A laboratory cabinet has a square window in each hollow side wall. Two equal parts together line the tunnel through the wall, and this is one of them.

- Wall: two steel sheets, each 1.2 mm thick, 80 mm apart over their outer faces. The outer one is DC01, the inner one galvanised DX51D. Each has an opening 375 mm square with corners of 1.2 mm radius.
- The lining fits between the sheets, and its inside must be flush with the edges of both openings.
- It closes the wall's hollow, which holds moving weights, against the tunnel.
- Two glass panes, 1.4 kg each, sit in the tunnel on soft seals 8 mm wide, one pane at each face of the wall with its seals flush. The seals are bonded to the lining and need a flat, smooth bed.
- The finished wall is painted and is wiped with 70% ethanol.
- Two windows per bench make 1,600 parts a year.

Lining a square hole with two equal parts suggests two L shapes, each covering two sides. One bend per part is enough, and both are the same piece, one turned half round. A single strip would be about 1.5 m long with three bends and a closing seam.

- **Width:** 80 - 2 x 1.2 = 77.6 mm, so it fits exactly between the sheets and can be welded to both.
- **Legs:** 376.2 and 377.4 mm over the outside. The difference is one sheet thickness: the end of each shorter leg butts against the inside of the other part's longer leg. The inside then measures 375 mm both ways.
- **Bend:** the inside radius is 1.2 mm, like the corners of the openings.
- **Sheet:** 1.2 mm DC01, as thick as both skins and the same steel as the outer one. The inner one is galvanised, so its zinc is ground off along the seam before welding: it would give harmful fumes and a porous weld. The two panes weigh only 27 N together, so load doesn't set the thickness.

It is laser cut, folded and powder coated with the welded wall. It has no holes, but its joint with each sheet runs under the seals, 1.2 mm in from the wall's face. Welds on that side are ground flush before painting, so that the seals get a flat bed.

The model, in CadQuery:

```python
"""Window lining. Two of these line a window between the skins."""

import cadquery as cq

T = 1.2
POST = 80
WINDOW = 375

edge = WINDOW / 2 + T

result = (
    cq.Workplane("YZ")
    .polyline([
        (T - edge, -edge),
        (edge, -edge),
        (edge, edge),
        (edge - T, edge),
        (edge - T, T - edge),
        (T - edge, T - edge),
    ])
    .close()
    .extrude(POST / 2 - T, both=True)
    # the bend: T inside, 2 * T outside
    .edges(cq.selectors.NearestToPointSelector((0, edge - T, T - edge)))
    .fillet(T)
    .edges(">Y and <Z")
    .fillet(2 * T)
)
```
